We need a valve block for four air lines, each with one valve to fill it and one to exhaust it. Fill valves draw from a common 200 kPa supply; exhaust valves empty into a common vacuum line.

The eight valves stand upright, 8 x 12 mm in plan. Each has two ports 6 mm apart along its 12 mm side, with a nib 2.4 mm across and 2.5 mm long, and a seal ring 4.5 mm across that works at 0.8 mm thick. A bar presses them down through three M3 screws on the block's centre line, at -27, 0 and +27 mm, reaching 8 mm into the block. Two M3 screws from the deck below come up 5.5 mm at ±27 mm.

All tubes use M5 fittings with 3.5 mm of thread. Supply and vacuum each need a pressure sensor connection too. Keep to 70 x 35 x 18 mm. 300 a year.

Eight valves and eight tube connections would be a tangle of tees, so one aluminium block of 64 x 30 x 16 mm joins them. It is milled, then cross drilled in a jig.

Valves stand in two rows of four at 12 mm pitch, fill at the rear and exhaust in front. Their outer ports drop into two long galleries, 10.5 mm up. Each gallery has M5 threads at both ends, one for the line and one for its sensor. The inner ports drop lower, to four cross channels 4.5 mm up, each joining a fill and an exhaust valve. With 4.2 mm drills and M5 threads, at least 1.4 mm of metal stays between the levels. Every channel opens at a threaded port, so no drilling needs a plug.

Recesses 4.5 mm across and 0.8 mm deep hold the seal rings. The M3 holes at ±27 mm go right through and serve bar and deck: 8 mm of screw from above and 5.5 mm from below fit in 16 mm.

The model, in build123d:

```python
"""Manifold."""

from build123d import *

MANIFOLD = (64, 30, 16)
VALVE_X = (-18, -6, 6, 18)
VALVE_Y = 7.5
VALVE_PORT = 3
GALLERY_Y, GALLERY_Z, OUTLET_Z, MANIFOLD_SCREW_X = VALVE_Y + VALVE_PORT, 10.5, 4.5, 27
VALVE_SEAL_D, VALVE_SEAL_T = 4.5, 0.8  # recess for the ring round each port
FOOTED = (Align.CENTER, Align.CENTER, Align.MIN)
CUT = Mode.SUBTRACT
PITCH = {2: 0.4, 2.5: 0.45, 3: 0.5, 4: 0.7, 5: 0.8}
PORT_THREAD = 5.5  # depth of an M5 air port


def boss(d, z0, z1, at=((0, 0),), mode=Mode.ADD):
    with Locations(*[(x, y, z0) for x, y in at]):
        Cylinder(d / 2, z1 - z0, align=FOOTED, mode=mode)


def bore(d, z0, z1, at=((0, 0),)):
    boss(d, z0, z1, at, CUT)


def rod(at, along, d, length, mode=Mode.ADD):
    with Locations(Plane(at, z_dir=along)):
        Cylinder(d / 2, length, align=FOOTED, mode=mode)


def drill(at, along, d, depth):
    rod(at, along, d, depth, CUT)


def tapped(at, along, d, thread, depth):
    drill(at, along, d, thread)
    drill(at, along, d - PITCH[d], depth)


VALVES = [(x, s * VALVE_Y) for s in (1, -1) for x in VALVE_X]  # the rear row fills, the front row exhausts
VALVE_PORTS = [(x, y + s * VALVE_PORT) for x, y in VALVES for s in (-1, 1)]
BAR_SCREWS = [(k * MANIFOLD_SCREW_X, 0) for k in (-1, 0, 1)]

length, width, high = MANIFOLD
with BuildPart() as part:
    Box(length, width, high, align=FOOTED)
    for s in (-1, 1):  # pressure and vacuum galleries, M5 at both ends
        for end in (-1, 1):
            tapped((end * length / 2, s * GALLERY_Y, GALLERY_Z), (-end, 0, 0), 5, PORT_THREAD, length / 2 + 1)
        bore(2.5, GALLERY_Z, high, [(x, s * GALLERY_Y) for x in VALVE_X])
        bore(2.5, OUTLET_Z, high, [(x, s * (VALVE_Y - VALVE_PORT)) for x in VALVE_X])
    for x in VALVE_X:  # each channel joins its fill and its exhaust valve
        tapped((x, width / 2, OUTLET_Z), (0, -1, 0), 5, PORT_THREAD, width / 2 + VALVE_Y)
    bore(VALVE_SEAL_D, high - VALVE_SEAL_T, high, VALVE_PORTS)
    bore(3, 0, high, BAR_SCREWS)

result = part.part
```
